Each pole of a mower's charging socket needs a fixed contact that a sprung tongue of the dock can press on. Taking the 3.4 mm hole in the socket's rear wall as datum, the tongue comes in from the mouth, 27 mm in front of the wall, and meets the contact about 9 mm below the hole; the socket's floor is 13.8 mm below the hole and its ceiling 6.3 mm above, both meeting the wall in a 1 mm radius, and an M3 screw with a 5.7 mm head passes through the hole. The tongue presses with 5 N and carries 4 A, in a place that gets wet, and with two per mower we need 40,000 a year.

The dock's tongue brings the spring, so this piece should be stiff. I blank it from 1 mm phosphor bronze, 12 mm wide, and bend it once. The 12 mm² section carries 4 A at 0.33 A/mm².

A flat tail takes the M3 screw. From it a 19 mm blade runs forward and ends 21 mm from the wall, 6 mm short of the mouth. If the tongue presses right at the tip, 5 N on 22 mm gives 110 N mm at the edge of the screw head, or about 55 MPa, which is low for this alloy.

The bend is 76 degrees and not 90, so the blade falls toward the mouth and water runs off it. It starts 4 mm from the hole, clear of the screw head, with an inside radius of 2 mm, twice the thickness. Nickel plating protects the surface in the wet.

The tail ends 5 mm above the hole, 1.3 mm from the ceiling, so that it lies flat on the wall with 0.3 mm left to the start of the 1 mm radius in the corner. A tail 1 mm longer would run into that radius, which would hold its edge about 0.3 mm off the wall.

The model, in build123d:

```python
"""Charging contact. The origin is the middle of the hole, on the face of the socket's rear wall; +z points to the mouth and +y up."""

from math import cos, radians, sin
from build123d import *

CLEAR_3 = 3.4
CONTACT_WIDTH, CONTACT_THICK, CONTACT_TAIL, CONTACT_LEAF, CONTACT_BEND, CONTACT_R = 12, 1, (-4, 5), 19, 76, 2  # stiff blades for the dock's sprung tongues; the tail ends short of the radius under the ceiling

(bend, end), t, r, angle = CONTACT_TAIL, CONTACT_THICK, CONTACT_R, CONTACT_BEND
on_bend = lambda radius, turn: (bend - radius * sin(radians(turn)), t + r - radius * cos(radians(turn)))
leaf = Vector(-cos(radians(angle)), sin(radians(angle))) * CONTACT_LEAF
with BuildPart() as contact:
    with BuildSketch(Plane.YZ):
        with BuildLine():
            Polyline(on_bend(r + t, 0), (end, 0), (end, t), on_bend(r, 0))
            for radius in (r, r + t):
                ThreePointArc(*(on_bend(radius, turn) for turn in (0, angle / 2, angle)))
            Polyline(on_bend(r, angle), Vector(on_bend(r, angle)) + leaf, Vector(on_bend(r + t, angle)) + leaf, on_bend(r + t, angle))
        make_face()
    extrude(amount=CONTACT_WIDTH / 2, both=True)
    Hole(CLEAR_3 / 2)

result = contact.part
```
